Each track wheel of our farm carrier turns on a fixed 24.96 mm axle. At each end of the hub, a 32 x 52 x 7 mm double-lip rubber seal keeps out mud. We need the ring that those lips run on, which also passes the axle's clamping force.

It sits on the axle between the bearing's inner ring (25 mm bore, 33.6 mm shoulder) and the frame plate. That space is 22.0 mm long, and a 0.5 mm shim of 25 x 35 mm takes part of it. The seal starts at the bearing's face; its lips touch between 2 and 7 mm from there. The ring is pushed in through the seal after the seal is fitted.

The axle nuts clamp the stack with 42 kN. The hub turns at about 115 rpm in wet grit. Yearly need: 1,200.

Grit caught under a seal lip cuts a groove in soft steel, and wet soil rusts plain steel. Both point to a hardenable stainless: 420, turned and parted off the bar, hardened to 52 HRC, then plunge-ground to 32 mm for the lips.

The length is 22.0 less the 0.5 mm shim, so 21.5 mm. The bore is 25.1 mm, which slides over the 24.96 mm axle with 0.14 mm clearance.

The outside edges have 1 mm chamfers, so the ring opens the lips instead of cutting them as it goes in. Those chamfers and the 0.5 mm ones in the bore leave an end face from 26.1 to 30 mm across, or 172 mm². At 42 kN it bears 244 MPa, which hardened 420 takes easily. Both ends are alike, so it cannot be fitted the wrong way round.

The part in CadQuery (millimetres):

```python
"""Axle sleeve. Hardened and ground for the seal's lips."""

import cadquery as cq

HUB_L = 144
WHEEL_BEARING = (25, 52, 15, 33.6)  # 6205: bore, outside, width, inner ring
WHEEL_SEAL = (32, 52, 7)  # DIN 3760
SEAT_DEPTH = 23
SHIM = (25, 35, 0.5)  # DIN 988, chosen to fill the welded fork
FRAME_GAP = 172

WHEEL_SPAN = HUB_L - 2 * SEAT_DEPTH
SLEEVE_L = (FRAME_GAP - WHEEL_SPAN) / 2 - WHEEL_BEARING[2] - SHIM[2]
outside = WHEEL_SEAL[0]
bore = WHEEL_BEARING[0] + 0.1
length = SLEEVE_L
edge = 1

result = (
    cq.Workplane("XY")
    .circle(outside / 2)
    .circle(bore / 2)
    .extrude(length)
    .faces("|Z")
    .edges(cq.selectors.RadiusNthSelector(-1))
    .chamfer(edge)
    .faces("|Z")
    .edges(cq.selectors.RadiusNthSelector(0))
    .chamfer(min(edge, 0.5))
)
```
